Dust and splashes that get past the plugs of a small motor drive shouldn't reach the rest of its circuit board. Three sockets stand on the board and look out through windows in the cover: one of 10.2 x 5.2 mm, centred 18.5 mm below the board's centre, and two of 6 x 2.9 mm, 12 mm below it and 4 mm to either side. The windows are 0.3 mm larger all round.

Between board and cover there is a 2 mm gap, over a strip 19 mm wide that starts 8.2 mm below the centre and runs to the edge of the 48 mm board. Fill that gap round the sockets with something that doesn't strain the board; 1,500 a year.

The gap is fixed at 2 mm, but tolerances of board, standoffs and cover all end up in it. A soft sheet 3 mm thick is squeezed by a third and stays tight if the gap varies by a few tenths. Closed-cell foam does that with little force and doesn't soak up water; solid rubber squeezed as far would bow the board.

One piece frames all three sockets. The holes are cut to the sockets' own sizes, with no play, so the foam covers the 0.3 mm slits of the windows from inside. About 2 mm of foam is left between the sockets and round them, which is roughly the least that still handles as one piece.

Outside it is 18 wide, ends in an arc of 47 mm diameter, and starts 8.5 mm below the centre, so it stays under the flat strip. A steel-rule die cuts outline and holes in one stroke.

The model, in CadQuery:

```python
"""Socket gasket. Drawn at its free thickness; the cover squeezes it onto the board, round the sockets."""

import cadquery as cq

POWER_SOCKET = (10.2, 5.2, 8.4)
POWER_PLACE = (0, -18.5)
CAN_SOCKET = (6, 2.9, 4.25)
CAN_PLACES = [(-4, -12), (4, -12)]
GASKET_T, GASKET_W, GASKET_Y, GASKET_D = 3, 18, -8.5, 47


def socket_window(place, size, radius):
    return (
        cq.Workplane("XY")
        .center(*place)
        .rect(size[0], size[1])
        .extrude(GASKET_T)
        .edges("|Z")
        .fillet(radius)
    )


gasket = (
    cq.Workplane("XY", origin=(0, GASKET_Y - GASKET_D, 0))
    .box(GASKET_W, GASKET_D, GASKET_T, centered=(True, False, False))
    .intersect(cq.Workplane("XY").circle(GASKET_D / 2).extrude(GASKET_T))
    .edges("|Z")
    .fillet(1)
)

for place, size in [(POWER_PLACE, POWER_SOCKET), *[(place, CAN_SOCKET) for place in CAN_PLACES]]:
    gasket = gasket.cut(socket_window(place, size, 0.3))

result = gasket
```
